Background: a folding arm clicks into two positions. A spring in the arm's tube pushes this part up against a fixed cam; it turns with the arm and slides along the hinge pin. Heights are from the cam's flat face.

- Pin: 4 mm, through the centre.
- Cam, of hardened steel: two notches across its diameter, 0.8 mm deep and 0.8 mm wide at the bottom, with 45° sides.
- Glass-filled nylon tube: 7.2 mm bore, with four keyways at 90° out to 8.2 mm. One opposite pair is 3 mm wide, the other 2 mm. The wide pair lies along the arm. In both positions a stop holds the arm 3° short of the notch's line, so that the spring keeps pressing it against the stop.
- Spring: 6.8 mm outside, 1.1 mm wire, 58 N when its top is 1.8 mm below the face, 77 N when pushed down 0.6 mm more.
- Torque while clicking: up to 0.38 N m. Greased.
- It must not go in a quarter turn wrong.
- 40,000 a year.

A ridge has to slide over steel edges under 77 N, so I choose 420 stainless steel, which can be hardened. At 40,000 a year, metal injection moulding gives ridge and keys together without milling.

The body is a disc 6.9 mm wide and 1.5 mm thick. The ridge stands 0.9 mm above it, with a 0.8 mm flat tip and 45° sides to match the notch. At 3° short of the notch's line, the ridge's ends, 4 mm from the centre, are 0.2 mm to one side, so on the 45° flank it enters the notch by 0.6 mm instead of 0.8 mm. This leaves 0.3 mm between disc and cam, so only the ridge bears.

Four keys reach 8 mm diameter. The pair under the ridge is 2.8 mm wide and the other 1.8 mm, so the part fits only with the ridge along the arm. At 0.38 N m each key presses with about 25 N on 0.6 mm² of nylon, some 42 MPa for the moment of the click. Wear there needs a test. The bore is 4.2 mm, free on the pin.

The part in FreeCAD (millimetres):

```python
"""Cam follower. The cam's flat face lies at z = 10; the ridge points up and runs along x, as the arm does."""

import math
import FreeCAD as App
import Part
from FreeCAD import Vector

PIN_D = 4
CAM_LIFT = 0.6
NOSE_TIP = 0.8
CAM_RAMP = 45
FOLLOWER_Z, FOLLOWER_H, FOLLOWER_RISE, FOLLOWER_D, KEY_D, KEY_WS = 8.2, 1.5, 0.3, 6.9, 8, (2.8, 1.8)


def slope(degrees):
    return math.tan(math.radians(degrees))


CAM_FOOT = FOLLOWER_Z + FOLLOWER_H + FOLLOWER_RISE
NOSE_Z = CAM_FOOT + CAM_LIFT


def follower_keys():
    """Two wide keys under the nose and two narrow ones, so that it fits only with the nose along the arm."""
    wide = Part.makeBox(10, KEY_WS[0], FOLLOWER_H, Vector(-5, -KEY_WS[0] / 2, FOLLOWER_Z))
    narrow = Part.makeBox(KEY_WS[1], 10, FOLLOWER_H, Vector(-KEY_WS[1] / 2, -5, FOLLOWER_Z))
    return wide.fuse(narrow)


def ridge(top):
    """The follower's nose, across the diameter."""
    high = CAM_LIFT + FOLLOWER_RISE
    foot = NOSE_TIP / 2 + high / slope(CAM_RAMP)
    section = Part.makePolygon([
        Vector(-6, -foot, top - high),
        Vector(-6, foot, top - high),
        Vector(-6, NOSE_TIP / 2, top),
        Vector(-6, -NOSE_TIP / 2, top),
        Vector(-6, -foot, top - high),
    ])
    return Part.Face(section).extrude(Vector(12, 0, 0))


def make_cam_follower():
    body = Part.makeCylinder(FOLLOWER_D / 2, FOLLOWER_H, Vector(0, 0, FOLLOWER_Z))
    # The seam of the round lies between the keys
    rim = Part.makeCylinder(KEY_D / 2, 20).rotated(Vector(0, 0, 0), Vector(0, 0, 1), 45)
    keys = follower_keys().fuse(ridge(NOSE_Z)).removeSplitter().common(rim)
    pin_hole = Part.makeCylinder((PIN_D + 0.2) / 2, 20)
    return body.fuse(keys).removeSplitter().cut(pin_hole).removeSplitter()


result = make_cam_follower()
Part.show(result)
```
